Please design the closed barrel of a small double-acting air cylinder that lifts a walking robot's front leg. The stroke is 12 mm. The air is normally at 5.5 bar, but the barrel must bear the full supply of 6.9 bar. Weight matters, and the robot works indoors.

Measure from the joint face. The cylinder's head has a flange 41 mm across, 4 mm thick, with eight M2 threads on a 36.5 mm circle; the screws are 8 mm long. A hard ring 1.2 mm thick, with an O-ring inside it, lies between head and barrel. The head's spigot, 24.9 mm in diameter, reaches 2.8 mm past your joint face.

The piston is made for a 25 mm bore. It is 6 mm thick, with a rubber bumper 10 mm across and 1 mm thick on each face. The closed end takes a tube elbow and a pressure sensor with an 8 mm square base, each on an M3 stud that enters 6 mm.

Two barrels a year.

Acetal is light, turns to a smooth bore and is strong enough. With a 3.5 mm wall, 0.69 MPa makes a hoop stress of 0.69 × 12.5/3.5 = 2.5 MPa. For two pieces, turning from bar needs no tooling beyond a drilling jig.

The depth adds up from the spigot's 2.8 mm, the piston's 6, two bumpers and the 12 mm stroke: 22.8 mm. A 6 mm end wall gives the M3 studs their full thread and makes the barrel 28.8 mm long.

Both ports lie 7 mm from the axis. There they open outside the 10 mm bumper, which would otherwise cover them at the end of the stroke.

The flange is 2.8 mm thick. With the 1.2 mm ring, that leaves 4 mm of each screw in the head, the full thickness of its flange. 

A short taper at the mouth leads the piston's seal into the bore.

CAD program (FreeCAD, mm):

```python
"""Upright barrel."""

import FreeCAD as App
import Part
from FreeCAD import Vector

Z = Vector(0, 0, 1)
LEFT, RIGHT = -1, 1
SIDES = (LEFT, RIGHT)
M2_CLEAR = 2.2
M3 = 3
LEAD = 0.4  # lead-in of seats and spigots
BORE, OUTSIDE, FLANGE, CIRCLE = 25, 32, 41, 36.5  # diameters
STROKE = 12
END_R = 3
BARREL_FLANGE = 2.8
FLANGE_SCREWS = 8
RING_T = 1.2
END_WALL = 6
END_PORT = 7
SPIGOT = 4
PISTON_L = 6
BUMPER_T = 1
BARREL_LENGTH = SPIGOT + PISTON_L + 2 * BUMPER_T + STROKE - RING_T + END_WALL


def flange_places(z=0):
    return [App.Rotation(Z, (k + 0.5) * 360 / FLANGE_SCREWS).multVec(Vector(CIRCLE / 2, 0, z)) for k in range(FLANGE_SCREWS)]


def barrel_section():
    """Half of the barrel's section, with its outer end corner rounded."""
    bore, outside, flange = BORE / 2, OUTSIDE / 2, FLANGE / 2
    end = BARREL_LENGTH
    corners = [(outside - END_R, end), (0, end), (0, end - END_WALL), (bore, end - END_WALL), (bore, 2 * LEAD), (bore + LEAD, 0),
               (flange, 0), (flange, BARREL_FLANGE), (outside, BARREL_FLANGE), (outside, end - END_R)]
    points = [Vector(x, 0, z) for x, z in corners]
    middle = Vector(outside - END_R, 0, end - END_R) + Vector(1, 0, 1).normalize() * END_R
    rounding = Part.Arc(points[-1], middle, points[0]).toShape()
    return Part.Face(Part.Wire(Part.makePolygon(points).Edges + [rounding]))


def barrel_holes():
    screws = [Part.makeCylinder(M2_CLEAR / 2, BARREL_FLANGE + 0.5, spot - Z * 0.2) for spot in flange_places()]
    ports = [Part.makeCylinder(M3 / 2, END_WALL + 1.2, Vector(side * END_PORT, 0, BARREL_LENGTH + 0.2), -Z) for side in SIDES]
    return screws + ports


section = barrel_section()
bores = barrel_holes()

result = section.revolve(Vector(0, 0, 0), Z, 360).cut(bores)
Part.show(result)
```
